We need the blade that steers a bait boat of about 14 kg loaded, at 70 m a minute. Heights are from the top of the shoe under it. The blade sits on a vertical 5 mm stainless stock, which leaves the hull through a tube ending 91 mm up and has its heel in the shoe. A 2 mm hole for a pin crosses the stock from side to side, 47 up. The propeller's tail is 45 forward of the stock's axis, and its wash runs at about 1.8 m/s. The blade swings 35° each way. Its servo can put 0.59 N m into the stock if the blade jams. Fresh water, weed and knocks; 30 a year.

The blade is a curved section with a long cross-drilled bore, and 30 a year do not pay for a mould. Sintered nylon gives that shape directly, and paint seals it.

It is 86 high, with 2 mm free over the shoe and 3 under the tube, and 61 long. Ten millimetres lie ahead of the stock, which balances part of the load. In the wash its 46 cm² feel about 7 N, or 0.14 N m.

The section is 8 thick at the stock, with an elliptical nose and a 1.8 mm trailing edge. The lower rear corner is well rounded, and the edge thickens along it to about 7 mm at the foot.

The bore is 5.2, so 1.4 mm of wall remains on each side. A 2 mm cross pin drives the blade. With the servo stalled, 0.59 N m over 6.6 mm is 89 N on each 2 x 1.4 wall: 32 MPa, high but below the nylon's strength.

CAD program (CadQuery, mm):

```python
"""Rudder blade. The stock stands on the z axis, and y points forward. z = 0 lies 169 above the top of the shoe."""

import math

import cadquery as cq

stock_d = 5
blade_top, blade_bottom, blade_lead, blade_chord, blade_t, blade_pin_z, blade_pin_d = -81, -167, 10, 61, 8, -122, 2

tail = blade_lead - blade_chord
side = (
    cq.Workplane("YZ")
    .moveTo(tail + 30, blade_bottom)
    .lineTo(blade_lead, blade_bottom)
    .lineTo(blade_lead, blade_top)
    .lineTo(tail, blade_top)
    .lineTo(tail, blade_top - 18)
    .tangentArcPoint((tail + 30, blade_bottom), relative=False)
    .close()
    .extrude(blade_t, both=True)
    .edges("|X")
    .filter(lambda e: e.Center().y < tail + 31 and abs(e.Center().z - blade_top + 18) > 1)
    .fillet(8)
)

# the flanks are arcs that leave the nose ellipse straight aft
flank_l, flank_dx = 1 - tail, blade_t / 2 - 0.8
flank_r = (flank_l**2 + flank_dx**2) / (2 * flank_dx)
half_angle = math.asin(flank_l / flank_r) / 2
mid_x = blade_t / 2 - flank_r * (1 - math.cos(half_angle))
mid_y = -flank_r * math.sin(half_angle)
section = (
    cq.Workplane("XY", origin=(0, 0, blade_top))
    .moveTo(blade_t / 2, 0)
    .ellipseArc(blade_t / 2, blade_lead - 0.2, 0, 180)
    .threePointArc((-mid_x, mid_y), (-0.8, tail - 1))
    .lineTo(0.8, tail - 1)
    .threePointArc((mid_x, mid_y), (blade_t / 2, 0))
    .close()
    .extrude(blade_bottom - blade_top - 1)
)

stock = cq.Workplane("XY").circle(stock_d / 2 + 0.1).extrude(1 - blade_bottom, both=True)
pin = cq.Workplane("YZ", origin=(0, 0, blade_pin_z)).circle(blade_pin_d / 2).extrude(blade_t, both=True)

result = side.intersect(section).cut(stock).cut(pin)
```
